Two 6002 ball bearings carry the tool shaft of a small robot, and something has to keep their inner rings apart. The rings face each other across 19 mm on a 15 mm shaft, and each is about 20.4 mm across on the outside. A locknut clamps the upper ring, this part and the lower ring against a shoulder; allow 2 kN for it.

The part turns with the shaft at up to 1,000°/s. Round it the housing's bore is 25 mm, and a wave spring with a 24 mm bore sits just below the upper bearing, pressing on that bearing's outer ring. Neither may be touched. It runs dry, indoors. We need 1,000 a year.

The length is given, 19 mm; what remains is the section and the metal. An outside of 19 mm stays within the 20.4 mm rings, so it can't rub on seals or outer rings, and it clears the spring by 2.5 mm all round. The bore is 15.1 mm, which slips over the shaft and leaves centring to the bearings.

Aluminium is strong enough. The smaller end face, after its chamfers, has about 62 mm², so 2 kN presses on it with 32 MPa, far below the yield of 6061-T6.

It is turned from 20 × 3 mm tube, which leaves little to cut. Both end faces must be flat and parallel, or the nut would bend the shaft as it tightens. Chamfers of 0.4 mm break both outer edges and one edge of the bore.

The model, in CadQuery:

```python
"""Inner spacer."""

import cadquery as cq

TOOL_D = 15
WRIST_BEARING_Z = (82, 110)
BEARINGS = {"6000": (10, 26, 8), "7001": (12, 28, 8), "6802": (15, 24, 5), "6002": (15, 32, 9)}  # bore, outside, width
LEAD_IN = 0.4


def turned(*points):
    """Revolves an outline of (diameter, z) about z."""
    return (
        cq.Workplane("XZ")
        .polyline([(d / 2, z) for d, z in points])
        .close()
        .revolve(360, (0, 0, 0), (0, 1, 0))
    )


SPACER, SPACER_L = (TOOL_D + 0.1, 19), WRIST_BEARING_Z[1] - WRIST_BEARING_Z[0] - BEARINGS["6002"][2]


def spacer_outline():
    (inner, outer), c = SPACER, LEAD_IN
    return [(inner, 0), (outer - 2 * c, 0), (outer, c), (outer, SPACER_L - c), (outer - 2 * c, SPACER_L), (inner + 2 * c, SPACER_L), (inner, SPACER_L - c)]


spacer = turned(*spacer_outline())

result = spacer
```
